Two of these close round the end of a hoist line and its swivel, to keep them from snagging and from striking the load below; ten a year. Heights are from the lift pin beneath. Inside is a steel link 48 mm wide and 22 mm thick, from 26 to 97 mm, with M5 threads in each face at 56 and 90 mm, 15 mm either side of centre. A cross pin at 38 mm sticks out up to 42 mm from centre, 20 mm in diameter over its washer. A swivel nut, 24 mm across its washer, turns in the link between 61 and 82 mm. The line's eye, 50 mm across, is centred at 132 mm and turns with the line. So does the pin through it, whose end sweeps a circle of 25.5 mm radius. On top sits a ring whose groove has a 34 mm neck and is 6.2 mm high, from 173 mm. A toggle 12 mm thick swings below the link. The link carries the lift.

The steel link carries the load, so the cover can be plastic. HDPE takes knocks, doesn't corrode and won't scar what it hits. The pockets are flat-bottomed and milled from the inner face, and the two halves are the same piece turned round.

The half is 112 mm wide, 32 mm deep and 145 mm high, with its outer edges bevelled 9 mm. An 11 mm deep pocket fits the link, and a wider one, 88 mm, clears the cross pin. The swivel nut gets a 28 mm square room. The eye gets one of 54 mm, which clears the eye by 2 mm all round and the end of its pin by 1.5 mm, and leaves a 5 mm wall. At the top, 6 mm of plastic enters the ring's groove, so closing the halves locks the ring in.

An arch 28 mm wide in the lower edge gives the toggle room to swing. Four M5 screws per half go into the link, their heads sunk in 10 mm wells on 9.5 mm of plastic. Undoing them opens the eye for inspection.

CAD program (build123d, mm):

```python
"""Block half."""

from build123d import *

SIDES = (-1, 1)
CLEAR = {3: 3.4, 4: 4.5, 5: 5.5, 6: 6.6, 8: 9}
CLEVIS_W = 48
LINK_T = 22
LINK_W = CLEVIS_W
LINK_L = 97
BLOCK_W, BLOCK_D, BLOCK_Z, BLOCK_BEVEL, BLOCK_SCREW_X, BLOCK_SCREW_Z = 112, 64, (34, 179), 9, 15, (56, 90)
BLOCK_NOTCH = (28, 48)  # an arch in each lower edge, for the toggle's swing: its width and its top
BLOCK_SEAT, BLOCK_ROOMS = 20.5, [(28, (60, 84)), (54, (98, 173))]  # square: for the swivel's nut, and for the eye
BLOCK_PIN_ROOM = (88, 50)  # for the cross pin's head and nut: its width and its top
FAIRLEAD_NECK = 34
FAIRLEAD_PLAY = 0.2
DOWN = (Align.CENTER, Align.CENTER, Align.MAX)


def sideways(x, y, z):
    """A place whose Z points away from the centre plane."""
    return Pos(x, y, z) * Rot(-90 if y > 0 else 90, 0, 0)


def raised(places, height):
    return [place * Pos(0, 0, height) for place in places]


def block(x, y, z, mode=Mode.ADD):
    with Locations(tuple(sum(v) / 2 for v in (x, y, z))):
        Box(*(abs(b - a) for a, b in (x, y, z)), mode=mode)


def drilled(places, d, depth, above=1):
    with Locations(*raised(places, above)):
        Cylinder(d / 2, depth + above, align=DOWN, mode=Mode.SUBTRACT)


BLOCK_HOLES = [sideways(side * BLOCK_SCREW_X, BLOCK_SEAT, z) for side in SIDES for z in BLOCK_SCREW_Z]
BLOCK_THROAT = (FAIRLEAD_NECK + 2 * FAIRLEAD_PLAY, (BLOCK_Z[1] - 20, BLOCK_Z[1] + 10))
BLOCK_POCKETS = [  # width, depth, ends
    *[(width, depth, (BLOCK_Z[0] - 10, top)) for (width, top), depth in (((LINK_W + 0.6, LINK_L + 7), LINK_T / 2), (BLOCK_PIN_ROOM, LINK_T / 2), (BLOCK_NOTCH, BLOCK_D / 2 + 0.5))],
    *[(width, width / 2, z) for width, z in (*BLOCK_ROOMS, BLOCK_THROAT)],
]


def block_pocket(width, z):
    with BuildSketch(Plane.XZ) as outline:
        with Locations((0, sum(z) / 2)):
            RectangleRounded(width, z[1] - z[0], 6.5)
    return outline.sketch


with BuildPart() as half:
    block((-BLOCK_W / 2, BLOCK_W / 2), (0, BLOCK_D / 2), BLOCK_Z)
    chamfer(half.edges().filter_by(Axis.Z).group_by(Axis.Y)[-1], BLOCK_BEVEL)
    for width, depth, z in BLOCK_POCKETS:
        extrude(block_pocket(width, z), depth, dir=(0, 1, 0), mode=Mode.SUBTRACT)
    drilled(BLOCK_HOLES, CLEAR[5], BLOCK_SEAT)
    drilled(BLOCK_HOLES, 10, 0, above=BLOCK_D)

result = half.part
```
